Below a robotic mower's hood, this part closes the tail behind the rear wheels, against feet and flying clippings. Datum: ground, x=0 at the axle, rearward positive; mm.
- Its upper edge follows the hood's outline through (119,±199,135), (171,±186,130), (206,±153,112), (223,±90,97) and (229,0,93). The hood's rim lies 2.8 inside that line and ends 10 below it.
- Hood bosses, 8 mm across, take 4.2 mm screws from below. Their seats are at (146,±170,152) and (193,±112,158).
- Wheels of 102 radius turn about z=102, and the hood shifts 10 mm on impact.
- Ground clearance at least 40.
- People lift the mower's tail by it, with 45 N. It also bumps into walls and stones.
- Sun and frost; 40,000 a year.

Knocks matter more than stiffness here, so the skirt is injection moulded in PP, which bends and comes back. It must be an impact copolymer stabilised against sunlight, as plain PP turns brittle near 0 °C and cracks outdoors. The wall is 2.5 mm and leans in by 0.14 mm over the 10 mm lap, which leaves 0.16 mm at the end of the hood's rim inside it.

The screw seats lie well above the skirt's upper edge and inside it. Four tubes therefore rise to them, 12.4 mm across at the top. Each has a 2.5 mm end under the hood's boss, and the screw's head goes up inside. A web 1.8 mm thick at its top ties each tube to the wall. Its draft thickens it downward, to about 3.4 mm at the front pair and 2.7 mm at the rear pair. That is more than the wall, so sink marks will show outside there. A hand that lifts the middle of the tail with 45 N is 71 mm behind the front pair of screws, and the pairs are 47 mm apart. The rear two tubes then press on their bosses with 45 × 71 / 47 / 2, about 34 N each, and the front two screws are pulled with about 11 N each.

The lower edge stays 45 mm above ground and tucks in by 11 mm. At the sides the skirt ends at about x=127 at axle height. That leaves 25 mm to the wheel, enough for the hood's 10 mm of travel.

CAD program (build123d, mm):

```python
"""Rear skirt."""

import functools
import math
from build123d import *

DRAFT = math.tan(math.radians(1))
FINE_DRAFT = math.tan(math.radians(0.6))  # ribs, bosses and hidden walls
SIDES = (-1, 1)
WALL = 2.5
SKIRT_LAP = 10  # the skirts overlap the hood's rim
SKIRT_BOTTOM = 45
FRONT_RIM_SCREWS = [(-365, 0, 100), (-344, 108, 108), (-258, 170, 118), (-149, 186, 146)]  # x, y and the height of the seat
REAR_RIM_SCREWS = [(146, 170, 152), (193, 112, 158)]
SKIRT_LINE = [(-385, 0, 73), (-382, 62, 74), (-368, 123, 78), (-336, 165, 85), (-286, 186, 92), (-226, 199, 100), (-182, 206, 108), (-160, 208, 111),
              (-88, 213, 121), (-45, 214, 126), (50, 209, 134), (122, 199, 136), (174, 189, 134), (209, 158, 110), (225, 95, 95), (231, 0, 92)]
SKIRT_STEP = [58, 58, 59, 62, 64, 68, 54, 50, 50, 50, 50, 50, 50, 50, 50, 50]  # height of the front skirt's step under each point


def half_line(points):
    """The +y half of a closed cubic spline with these control points, in stretches of three spans."""
    p = [Vector(q) for q in points]
    p, edges = [Vector(p[1].X, -p[1].Y, p[1].Z), *p, Vector(p[-2].X, -p[-2].Y, p[-2].Z)], []
    on_line = lambda k: (p[k - 1] + p[k] * 4 + p[k + 1]) / 6
    for a in range(1, len(points), 3):
        b = min(a + 3, len(points))
        poles = [on_line(a), (p[a] * 2 + p[a + 1]) / 3, *p[a + 1:b], (p[b] * 2 + p[b - 1]) / 3, on_line(b)]
        edges.append(Edge.make_bspline(poles, [a] * 3 + list(range(a, b + 1)) + [b] * 3, 3))
    return Wire(edges)


def along(line, j):
    """The way a line runs at its point j."""
    return Vector(0, 1, 0) if j == 0 else Vector(0, -1, 0) if j == len(line) - 1 else (Vector(line[j + 1]) - Vector(line[j - 1])).normalized()


def shifted(line, inward=0.0, up=0.0, z=None):
    """A line moved inward in plan, and up or to one height."""
    out = []
    for j, p in enumerate(map(Vector, line)):
        t = along(line, j)
        n = Vector(t.Y, -t.X, 0).normalized()
        out.append(Vector(p.X, p.Y, p.Z + up if z is None else z) + n * inward)
    return out


def sheet(net):
    """The faces through a net of (line, blend): straight from line to line, and blended over that length at each."""
    lines, runs = [[Vector(p) for p in line] for line, _ in net], []
    for k, (line, (_, blend)) in enumerate(zip(lines, net)):
        if not blend:
            runs.append([line])
            continue
        rows = []
        for a, p, b in zip(lines[k - 1], line, lines[k + 1]):
            leg = min(blend, 0.47 * (a - p).length, 0.47 * (b - p).length)
            u, v = (a - p).normalized() * leg, (b - p).normalized() * leg
            rows.append((p + u, p + (u + v) / 4, p + v))
        runs.append(list(zip(*rows)))
    runs = [[half_line(line) for line in run] for run in runs]
    faces = [face for run in runs if len(run) > 1 for face in Shell.make_loft(run).faces()]
    faces += [face for a, b in zip(runs, runs[1:]) for face in Shell.make_loft([a[-1], b[0]], ruled=True).faces()]
    return faces + [face.mirror(Plane.XZ) for face in faces]


def skin(net):
    """The solid inside a net whose first and last lines are level."""
    ends = [half_line(net[k][0]) for k in (0, -1)]
    return Solid(Shell([*sheet(net), *[Face(Wire([*end.edges(), *end.mirror(Plane.XZ).edges()])) for end in ends]])).fix()


def shell_between(outer, inner):
    """The wall between two nets."""
    return Solid(Shell(sheet([*outer, *inner[::-1], outer[0]]))).fix()


def outline(corners, inset=0.0, z=0.0):
    """A closed wire through corners (x, y) or (x, y, radius), moved inward by inset."""
    points, runs = [Vector(c[0], c[1], z) for c in corners], []
    turn = math.copysign(1, sum(a.cross(b).Z for a, b in zip(points, points[1:] + points[:1])))
    for before, p, after, corner in zip(points[-1:] + points, points, points[1:] + points[:1], corners):
        u, v = (p - before).normalized(), (after - p).normalized()
        p = p + Vector(-u.Y - v.Y, u.X + v.X) * (turn * inset / (1 + u.dot(v)))
        if len(corner) == 2:
            runs.append([p])
            continue
        radius, half = max(corner[2] - inset * math.copysign(1, u.cross(v).Z * turn), 0.3), math.acos(u.dot(v)) / 2
        runs.append([p - u * radius * math.tan(half), p + (v - u).normalized() * radius * (1 / math.cos(half) - 1), p + v * radius * math.tan(half)])
    edges = []
    for run, following in zip(runs, runs[1:] + runs[:1]):
        edges += [Edge.make_three_point_arc(*run)] if len(run) > 1 else []
        edges.append(Edge.make_line(run[-1], following[0]))
    return Wire(edges)


def pairs(spots):
    """Each spot and its twin across the centre line."""
    return [(p[0], s * p[1], *p[2:]) for p in spots for s in (SIDES if p[1] else (1,))]


def between(*wires):
    """A solid that runs straight from each outline to the next."""
    faces = [Face(wires[0]), Face(wires[-1])]
    for first, second in zip(wires, wires[1:]):
        for a, b in zip(first.edges(), second.edges()):
            straight = a.geom_type == GeomType.LINE and abs((a % 0).cross(b % 0).length) < 1e-7
            faces.append(Face(Wire.make_polygon([a @ 0, a @ 1, b @ 1, b @ 0])) if straight else Shell.make_loft([Wire([a]), Wire([b])], ruled=True).face())
    return Solid(Shell(faces)).fix()


def block(corners, z0, z1, inset=0.0, draft=DRAFT):
    """The outline at z0, narrowing toward z1 by its draft."""
    if not draft:
        return Solid.extrude(Face(outline(corners, inset, z0)), (0, 0, z1 - z0))
    return between(outline(corners, inset, z0), outline(corners, inset + abs(z1 - z0) * draft, z1))


def across(corners, y0, y1, inset=0.0):
    """A side profile (x, z) drawn across from y0 to y1."""
    return Solid.extrude(Plane.XZ.offset(-y0) * Face(outline(corners, inset)), (0, y1 - y0, 0))


def cone(x, y, tip, root, d, draft=FINE_DRAFT):
    """An upright boss or cored hole, d across at its tip and wider at its root."""
    return Solid.make_cone(d / 2, d / 2 + abs(root - tip) * draft, abs(root - tip), Plane((x, y, tip), z_dir=(0, 0, root - tip)))


def bar(a, b, d):
    """A round bar or bore from a to b."""
    return Solid.make_cylinder(d / 2, (Vector(b) - Vector(a)).length, Plane(a, z_dir=Vector(b) - Vector(a)))


def bore(x, y, z0, z1, d):
    return bar((x, y, z0), (x, y, z1), d)


def rib(a, b, tip, root, t=1.4):
    """An upright rib from a to b in plan, t thick at its tip."""
    a, b = Vector(a), Vector(b)
    n = Vector(0, 0, 1).cross(b - a).normalized() * t / 2
    return block([(p.X, p.Y) for p in (a - n, b - n, b + n, a + n)], tip, root, draft=-FINE_DRAFT)


def cut(*tools):
    add(list(tools), mode=Mode.SUBTRACT)


def at_rim(x, y):
    """The point of the skirt line that is nearest in plan, and the way inward from it."""
    p = min(rim_points(), key=lambda q: math.hypot(q.X - x, q.Y - abs(y)))
    p = Vector(p.X, math.copysign(p.Y, y), p.Z)
    return p, Vector(x - p.X, y - p.Y).normalized()


@functools.cache
def rim_points():
    return half_line(SKIRT_LINE).positions([k / 800 for k in range(801)])


SKIRT_ENDS = {True: [(-420, 20), (-100, 20), (-122, 76, 120), (-123, 160), (-420, 160)], False: [(260, 20), (112, 20), (127, 82, 120), (128, 160), (260, 160)]}  # side views


def skirt_net(front, depth):
    """A skirt's lines from its bottom edge up. The front one has a step, the rear one tucks under."""
    top = (shifted(SKIRT_LINE, depth), 0)
    if not front:
        return [(shifted(SKIRT_LINE, depth + 11, z=SKIRT_BOTTOM), 0), (shifted(SKIRT_LINE, depth + 0.3, -SKIRT_LAP - 12), 11), top]
    step = [(x, y, z) for (x, y, _), z in zip(SKIRT_LINE, SKIRT_STEP)]
    over_step = [shifted(step, depth + (p[2] - q[2]) * DRAFT, 1.5)[j] for j, (p, q) in enumerate(zip(SKIRT_LINE, step))]
    return [(shifted(step, depth + 3.4, z=SKIRT_BOTTOM), 0), (shifted(step, depth + 2.8, -2), 0), (over_step, 0), top]


@functools.cache
def skirt_room(front, depth):
    net = skirt_net(front, depth)
    return skin([*net[:-1], (shifted(net[-1][0], z=170), 0)])


def skirt_stays(front):
    """For each rim screw: its place, the plane of the web that ties its tube to the wall, the web's lower edge in that plane, and its top."""
    for x, y, z in pairs(FRONT_RIM_SCREWS if front else REAR_RIM_SCREWS):
        p, way = at_rim(x, y)
        reach, top = math.hypot(x - p.X, y - p.Y), p.Z - SKIRT_LAP - 2
        foot, wall = max(top - 18, SKIRT_BOTTOM + 3), (4.5 if front else 14.2)
        yield (x, y, z), Plane((p.X, p.Y, 0), x_dir=way, z_dir=(0, 0, 1)), [(-2, SKIRT_BOTTOM + 0.8), (wall, SKIRT_BOTTOM + 0.8), (reach - 8, foot), (reach, foot)], top


def skirt_web(reach, top, bottom):
    return rib((-1, 0), (reach - 1, 0), top, bottom, 1.8)


front = False

with BuildPart() as stays:
    for (x, y, z), plane, edge, top in skirt_stays(front):
        add(plane * (skirt_web(edge[-1][0], top, SKIRT_BOTTOM) & across([*edge, (edge[-1][0], top + 1), (-2, top + 1)], -5, 5)))
    add(skirt_room(front, WALL / 2), mode=Mode.INTERSECT)
    for (x, y, z), plane, edge, top in skirt_stays(front):
        add(cone(x, y, z, edge[-1][1], 12.4))
        cut(cone(x, y, z - WALL, edge[-1][1] - 1, 8.8), bore(x, y, z - 4, z + 1, 4.6))
with BuildPart() as band:
    add(shell_between(skirt_net(front, 0), skirt_net(front, WALL)))
    add(across(SKIRT_ENDS[front], -250, 250), mode=Mode.INTERSECT)
    add(stays.part)

result = band.part
```
